One shaft joins the two rear wheels of a toy tractor and takes the drive from a gear between them.

- Supports: 1 mm steel strips with 4.2 mm round holes, 32.2 mm to each side of the centre. The shaft turns straight in these holes, with a drop of oil. Two more such strips, 7.8 mm to each side of the centre, rest their rear ends on it.
- Road wheels: centred 70 mm to each side, with hubs that end at 73.3 mm.
- Gear and wheels are moulded to suit the shaft. They are pushed on by hand and must not turn on it. Rubber rings with a 2.5 mm bore act as collars.
- Load: 19.5 N upward at each wheel when a child leans on the toy.
- Drive: up to about 20 mN·m at 280 rpm.
- Overall width available: 170 mm.
- No separate keys or pins, since children lose them.
- 12,000 a year.

A plain round bar would run well but needs a flat, key or pin at each hub. Square bar drives all three hubs anywhere along its length, and its only work is sawing, chamfering and plating.

The hole sets the size. A sharp 3.2 mm square measures 4.5 mm over its corners and won't enter 4.2 mm. With 0.7 mm corner radii it measures 3.95 mm, so it enters and turns with 0.25 mm of play.

At each support the moment is 19.5 × 37.8 = 737 N·mm. With a corner downward, the worst position, the stress is 737 × 1.97/7.86 = 185 MPa. Drawn C45 yields at roughly 500, so the axle springs back. It is zinc plated against rust.

The length is 152.4 mm, twelve of the kit's 12.7 mm pitches, and leaves about 3 mm outside each hub. Both ends taper to 2.8 mm, so they find the hubs and open the rubber rings gently.

The part in CadQuery (millimetres):

```python
"""Rear axle."""

import cadquery as cq

PITCH = 12.7
SHAFT, SHAFT_CORNER = 3.2, 0.7
SHAFT_TIP, SHAFT_CHAMFER = 2.8, 0.8
REAR_AXLE_L = 12 * PITCH
length = REAR_AXLE_L

shaft = cq.Workplane("XY").box(SHAFT, SHAFT, length).edges("|Z").fillet(SHAFT_CORNER)

tip, heel = SHAFT_TIP / 2, SHAFT_TIP / 2 + SHAFT_CHAMFER
chamfer = (
    cq.Workplane("XZ")
    .polyline([(tip, length / 2), (heel, length / 2 - SHAFT_CHAMFER), (heel, length / 2)])
    .close()
    .revolve(360, (0, 0), (0, 1))
)

result = shaft.cut(chamfer).cut(chamfer.mirror("XY"))
```
